- Holds a quadcopter's aerials and satellite module at the tail.
- Datum: on the lower deck, midway between two standoffs; y aft, z up.
- Standoffs: hexagons 5.5 mm across flats at (±16, 0), 20 mm high, turned at any angle. The mount slides down them before the upper deck goes on.
- The upper deck, from z = 20 to 22.5, has a V notch. Its rounded bottom is at y = -5.7, and its sides run to (±10.3, 5.6).
- Propellers sweep to 25 mm from the centre line.
- Overhang: at most 50 mm aft.
- It grips a video antenna stem of 4 to 4.5 mm, two 3 mm aerial tubes at right angles to each other, and a module 18 × 18 mm, up to 7 mm thick, that faces the sky and has a lead.
- It must give in a crash, and hold without screws.
- 1,000 a year.

Everything here is held by squeeze, so the mount is one TPU moulding.

Two sleeves slide over the standoffs. Past a short lead-in, their round bores narrow upward from 6.2 mm, so they stretch over the 6.35 mm corners at any angle. The sleeves are 20.2 mm high, and the decks squeeze them by 0.2 mm.

The antenna socket leans back 42° through the deck's notch. Its 3.6 mm bore is slit, so it springs open for the stem. Beads beside the slit and round its closed end resist tearing. Two 2.8 mm bores, splayed 45° to either side of the socket, grip the aerial tubes at right angles.

Behind them a box slopes 29° and ends 36 mm aft. Its 19 × 20 × 7 mm pocket opens to the craft's right (−x), and two ribs 17.3 mm apart pinch the module. The lead leaves through a 4 mm hole. The three aerial bores are drilled after moulding.

CAD program (build123d, mm):

```python
"""Tail mount."""

import math
from build123d import *

FAR = 80  # the box is extruded this deep, then trimmed
SHORT_POST = 20
TAIL_POST = (16, 77)
TAIL_DRAFT = 0.5  # of the sleeves' bores and the pocket
SLEEVE_AF, TAIL_H = 8.2, SHORT_POST + 0.2  # the plates squeeze the sleeves
SLEEVE_BORE, SLEEVE_LEAD = 6.2, 0.3  # round, and narrowing upward: it stretches over a standoff's 6.35 corners however they stand
TAIL_FLOOR_T = 1.5
TAIL_FLOOR = [(0, 7, 30), (13.7, SLEEVE_AF / 2, 0), (16, 0, 0), (18.3, SLEEVE_AF / 2, 0), (7, 13, 5), (8, 20, 0)]
PROW = [(0, -7, 3), (17, 15.5, 0), (17, 30, 0)]  # follows the fork of the top plate
BRIDGE = [PROW[0], (6.3, 1, 0), (14, 1, 0), (18, 3.5, 0), (12.3, 12, 0), (10, 16, 0)]
SOCKET_AT, SOCKET_LEAN = (0, 4, 13.5), 42
SOCKET_L, SOCKET_NECK, SOCKET_RIM = 18.4, 8, 10
SOCKET_BORE, SOCKET_MOUTH = 3.6, 4.6  # the slit neck springs open for a video antenna's stem of 4 to 4.5
SOCKET_SLIT, SLIT_FLOOR = 1.4, 1.2  # the slit is moulded to this far from the axis, and the drill breaks into it
SOCKET_FOOT, SOCKET_SHOULDER = (-1, 10.5), (12.8, 5.2)  # place along the socket, and radius over the corners
EYE_AT, EYE_SLOPE, EYE_L, EYE_W, EYE_BEAD, EYE_HOLE = (0, 0.6, 22), 20, 12.5, 3.8, 2.6, 2.2
NECK_BEAD, NECK_BEAD_AT = 2, (1.6, -3.3)
AERIAL_L, AERIAL_D, AERIAL_SPLAY = 16.7, 6.8, 45
AERIAL_BORE, AERIAL_MOUTH = 2.8, 3.5  # grips a 3 mm aerial tube
BORE_RUNOUT = 2  # the three bores run out under the bridge
BOX_AT, BOX_SLOPE, BOX_L = (0, 15, 20.3), 29, 24.2
BOX_FRONT, BOX_REAR, BOX_CORNER, BOX_EDGE = 26, 21.6, 0.8, 0.6
KEEL = [(12.8, 10.5, 11.3), (11, 27.5, 0), (7.5, 16.2, 0)]  # the facet under each side of the box
CABLE_WAY, CABLE_ROOF, CABLE_WAY_R = 19.5, 10.3, 2  # depth of the opening over the floor; its roof runs this far under the box's lid, so that the mould draws
CABLE_HOLE, CABLE_HOLE_Y = 4, 16.5  # the module's lead comes down here
GPS_W, GPS_L, GPS_H, GPS_WALL = 19, 20, 7, 1.3  # pocket for an 18 x 18 satellite module up to 7 thick; it opens to the craft's right (-X), across the slope
GPS_GRIP, GPS_RIB_H, GPS_LEAD = 17.3, 3.5, 2.5  # between two ribs that squeeze the module's edges
UP = (Align.CENTER, Align.CENTER, Align.MIN)


def rounded(corners, plane=Plane.XY):
    """A face inside corners (x, y, radius)."""
    with BuildSketch(plane) as shape:
        with BuildLine():
            FilletPolyline(*[c[:2] for c in corners], radius=[c[2] for c in corners], close=True)
        make_face()
    face = shape.sketch.face()
    return face if face.normal_at().dot(plane.z_dir) > 0 else -face


def across(half):
    """Completes a half outline about the Y axis."""
    return half + [(-x, y, r) for x, y, r in reversed(half) if x]


def pairs(*points):
    return [(side * x, y) for x, y in points for side in (1, -1)]


SLEEVES = pairs((TAIL_POST[0], 0))
SOCKET = Plane(Pos(SOCKET_AT) * Rot(-SOCKET_LEAN, 0, 0))
AERIALS = [Plane(SOCKET.location * Rot(0, side * AERIAL_SPLAY, 0)) for side in (1, -1)]
LID = Plane(Pos(BOX_AT) * Rot(-BOX_SLOPE, 0, 0))
SLIT_BED = Plane(SOCKET.origin, z_dir=-SOCKET.y_dir).offset(SLIT_FLOOR)
ANTENNA_HOLES = [(SOCKET, SOCKET_L, SOCKET_BORE, SOCKET_MOUTH), *[(aerial, AERIAL_L, AERIAL_BORE, AERIAL_MOUTH) for aerial in AERIALS]]
TAIL_TAPER = math.tan(math.radians(TAIL_DRAFT))


def sleeve_bore():
    with BuildPart() as bore:
        with BuildSketch(Plane.XZ):
            Polygon((0, 0), (SLEEVE_BORE / 2 + SLEEVE_LEAD, 0), (SLEEVE_BORE / 2, 2 * SLEEVE_LEAD), (SLEEVE_BORE / 2 - TAIL_H * TAIL_TAPER, TAIL_H), (0, TAIL_H), align=None)
        revolve(axis=Axis.Z)
    return bore.part


def cable_hole():
    with BuildPart() as hole:
        with Locations((0, CABLE_HOLE_Y)):
            Cylinder(CABLE_HOLE / 2, BOX_AT[2], align=UP)
        split(bisect_by=LID.offset(-GPS_WALL - GPS_H), keep=Keep.BOTTOM)
    return hole.part


def gps_pocket():
    """It has its nominal sizes at its closed end, and widens toward its mouth."""
    depth = (GPS_W + BOX_FRONT) / 2
    end = Plane(LID.location * Pos(GPS_W / 2, BOX_L - GPS_WALL - GPS_L / 2, -GPS_WALL - GPS_H / 2))
    lead = (GPS_W + BOX_REAR) / 2 - GPS_LEAD
    rib = [(0, GPS_GRIP / 2), (-lead, GPS_GRIP / 2 + lead * TAIL_TAPER), (-lead - GPS_LEAD, GPS_L / 2 + depth * TAIL_TAPER), (-lead - GPS_LEAD, GPS_L), (0, GPS_L)]
    with BuildPart() as pocket:
        with BuildSketch(Plane(end.location * Rot(0, -90, 0))):
            RectangleRounded(GPS_H, GPS_L, BOX_EDGE)
        extrude(amount=depth, taper=-TAIL_DRAFT)
        for side in (1, -1):
            extrude(rounded([(x, side * y, 0) for x, y in rib], end), GPS_RIB_H / 2, both=True, mode=Mode.SUBTRACT)
    return pocket.part


def tail_moulding():
    """Two sleeves carry a slit socket for the video antenna, two aerial sockets and the box for a satellite module."""
    roof = LID.offset(-CABLE_ROOF)
    roof_z = lambda y: roof.origin.Z + (roof.origin.Y - y) * math.tan(math.radians(BOX_SLOPE))
    eye = Plane(Pos(EYE_AT) * Rot(EYE_SLOPE, 0, 0))
    rim = (SOCKET_RIM - SOCKET_NECK) / 2
    with BuildPart() as box:
        extrude(rounded(across([(BOX_FRONT / 2, 0, BOX_CORNER), (BOX_REAR / 2, BOX_L, BOX_CORNER)]), LID), -FAR)
        fillet(box.faces().sort_by(Axis(LID.origin, LID.z_dir))[-1].edges(), BOX_EDGE)
        split(bisect_by=Plane.XY)
        for side in (1, -1):
            a, b, c = [Vector(side * x, y, z) for x, y, z in KEEL]
            split(bisect_by=Plane(a, z_dir=(b - a).cross(c - a) * side))
        toe = KEEL[0][1]
        way = [(0, -1, 0), (toe, -1, 0), (toe, TAIL_FLOOR_T, 0), (CABLE_WAY, TAIL_FLOOR_T, CABLE_WAY_R), (CABLE_WAY, roof_z(CABLE_WAY), CABLE_WAY_R), (0, roof_z(0), 0)]
        extrude(rounded(way, Plane.YZ), BOX_FRONT, both=True, mode=Mode.SUBTRACT)
    with BuildPart() as mount:
        for place, radius in (SOCKET_FOOT, SOCKET_SHOULDER):
            with BuildSketch(SOCKET.offset(place)):
                RegularPolygon(radius, 6, rotation=30)
        loft()
        extrude(rounded(across(PROW)), 2 * TAIL_H, mode=Mode.INTERSECT)
        with BuildPart():
            extrude(rounded(across(BRIDGE)), TAIL_H)
            split(bisect_by=LID.offset(-BOX_EDGE), keep=Keep.BOTTOM)
        with BuildSketch(Plane(SOCKET.location * Rot(90, 0, 0))):
            Rectangle(SOCKET_NECK / 2, SOCKET_L, align=Align.MIN)
            with Locations((SOCKET_NECK / 2, SOCKET_L - rim)):
                Circle(rim)
        revolve(axis=Axis(SOCKET.origin, SOCKET.z_dir))
        with BuildSketch(*AERIALS):
            Circle(AERIAL_D / 2)
        extrude(amount=AERIAL_L)
        split(bisect_by=roof)
        add(box.part)
        extrude(rounded(across(TAIL_FLOOR)), TAIL_FLOOR_T)
        with BuildSketch():
            with Locations(*SLEEVES):
                RegularPolygon(SLEEVE_AF / 2, 6, major_radius=False)
        extrude(amount=TAIL_H)
        with BuildLine(eye) as hairpin:  # a bead keeps the slit from tearing
            leg = Line((-EYE_W / 2, EYE_L), (-EYE_W / 2, 0))
            ThreePointArc((-EYE_W / 2, 0), (0, -EYE_W / 2), (EYE_W / 2, 0))
            Line((EYE_W / 2, 0), (EYE_W / 2, EYE_L))
        with BuildSketch(Plane(leg @ 0, z_dir=leg % 0)):
            Circle(EYE_BEAD / 2)
        sweep(path=hairpin.wire())
        with BuildSketch(SOCKET.offset(SOCKET_L - rim)):
            with Locations(*pairs(NECK_BEAD_AT)):
                Circle(NECK_BEAD / 2)
        extrude(amount=-SOCKET_L / 2)
        with BuildPart(mode=Mode.SUBTRACT):
            with BuildSketch(Pos(0, EYE_AT[1])):
                Circle(EYE_HOLE / 2)
                Rectangle(SOCKET_SLIT, SOCKET_L, align=(Align.CENTER, Align.MIN))
            extrude(amount=2 * TAIL_H)
            split(bisect_by=SLIT_BED)
        with Locations(*SLEEVES):
            add(sleeve_bore(), mode=Mode.SUBTRACT)
        add([gps_pocket(), cable_hole()], mode=Mode.SUBTRACT)
    return mount.part


with BuildPart() as mount:
    add(tail_moulding())
    for place, length, bore, mouth in ANTENNA_HOLES:
        with Locations(place.offset(length)):
            CounterSinkHole(bore / 2, mouth / 2, length + BORE_RUNOUT, 90)

result = mount.part
```
